We need a hanger for the gearmotors of a small robot car. Two hangers, one on each side of the gearbox, hold it up against the underside of a flat deck.

Take the midpoint between the gearbox's two bolt holes as datum. The holes are 3.2 mm, for M3 bolts, one 8.8 mm above it and one 8.8 mm below. The deck is 3 mm acrylic with its underside 11.25 mm above the datum. Each hanger passes through an opening in it, 11.4 mm long fore and aft. The inner openings are closed and 3.4 mm wide, with a bay about 4.5 mm square on their inner side for the upper bolt's nut. The outer ones are notches 2.2 mm deep in the deck's edge, so the hanger stands out 1 mm and the upper bolt's head clears the deck.

If a pupil lifts the loaded car level by one wheel, the deck pries on the gearbox's inner edge and the outer hanger takes about 22 N. The gearbox must sit tight against the deck whatever the cutting tolerance. Indoor use; 20,000 a year.

A flat T does the whole job, so I laser cut it from the same 3 mm acrylic as the deck. It needs no tool and no screw into the deck.

The neck is 11 mm wide, which leaves 0.4 mm of play in the opening. The head is 15 mm wide and rests on the deck's top, with about 1.8 mm of shoulder at each end. At 22 N the stress beside a bolt is only 22 / (7.8 x 3) = 0.9 MPa.

Round bolt holes would leave any error in height as a loose gearbox. The holes are therefore upright slots, 4.2 x 3.2 mm: the head is pushed down onto the deck, then the bolts are tightened. The plate ends 14 mm below the datum, which leaves 3.1 mm under the lower slot. The head's corners are rounded to 2 mm.

The model, in CadQuery:

```python
"""Motor plate. The origin lies midway between the bolts. Their slots let the head be pushed down onto the deck."""

import cadquery as cq

M3_HOLE = 3.2
SHEET = 3
BOLT_SLIDE = 1
WHEEL_R = 33.5
BOX_H = 22.5
BOLT_PITCH = 17.6
UNDER = WHEEL_R + BOX_H / 2
TOP = UNDER + SHEET
PLATE_W, PLATE_HEAD_W, PLATE_HEAD_H, PLATE_DROP = 11, 15, 5.5, 14

neck = TOP - WHEEL_R
head = cq.Workplane("XY", origin=(0, neck, 0)).box(
    PLATE_HEAD_W, PLATE_HEAD_H, SHEET, centered=(True, False, False)
)
slots = (
    cq.Workplane("XY")
    .rarray(1, BOLT_PITCH, 1, 2)
    .slot2D(M3_HOLE + BOLT_SLIDE, M3_HOLE, 90)
    .extrude(SHEET)
)
plate = (
    cq.Workplane("XY", origin=(0, -PLATE_DROP, 0))
    .box(PLATE_W, neck + PLATE_DROP, SHEET, centered=(True, False, False))
    .union(head)
    .edges("|Z").edges(">Y").fillet(2)
    .edges("|Z").edges("<Y").fillet(1)
    .cut(slots)
)

result = plate
```
